- Keeps a cylinder's rear eye in the middle between two cheeks, so that its rod stays in line with the crank it drives.
- Datum: the cheek's inner face. The eye's side face is 18 mm away.
- A Ø11.95 mm steel pin runs through cheek, spacer and eye.
- The eye is 24 mm across and rocks about 5.5°, up to 20 cycles a minute.
- Only small side forces act along the pin; the cylinder's thrust goes through the pin.
- Greased, inside a dust-proof housing.
- Threaded on by hand during assembly, in either direction.
- 240 a year.

The eye rubs on this ring at every stroke, so it is phosphor bronze, a bearing metal that needs only a little grease. It is a plain ring, turned and bored from bar.

The length is 17.7 mm in an 18 mm gap. The 0.3 mm of play on each side keeps the eye free, and lets it wander too little to matter to the rod.

The bore is 12.2 mm, loose on the pin, because the ring locates only along it. At 18 mm outside it stays within the eye's 24 mm face and has a wall of 2.9 mm. Both mouths of the bore have the same 0.5 mm chamfer, so it can't be fitted the wrong way round.

The model, in CadQuery:

```python
"""Pivot spacer."""

import cadquery as cq

LEAD_IN = 0.5
JAW_EYE_W = 32
CHEEK_T = 10
CHEEK_Y = 39
PIVOT_D = 12
SPACER_D, SPACER_L = 18, CHEEK_Y - CHEEK_T / 2 - JAW_EYE_W / 2 - 0.3

SPACER_BORE = PIVOT_D + 0.2


def sleeve(outer, inner, length):
    """A ring with a lead-in at both mouths."""
    return (
        cq.Workplane("XY")
        .circle(outer / 2)
        .circle(inner / 2)
        .extrude(length)
        .edges("%CIRCLE")
        .edges(cq.selectors.RadiusNthSelector(0))
        .chamfer(LEAD_IN)
    )


result = sleeve(SPACER_D, SPACER_BORE, SPACER_L)
```
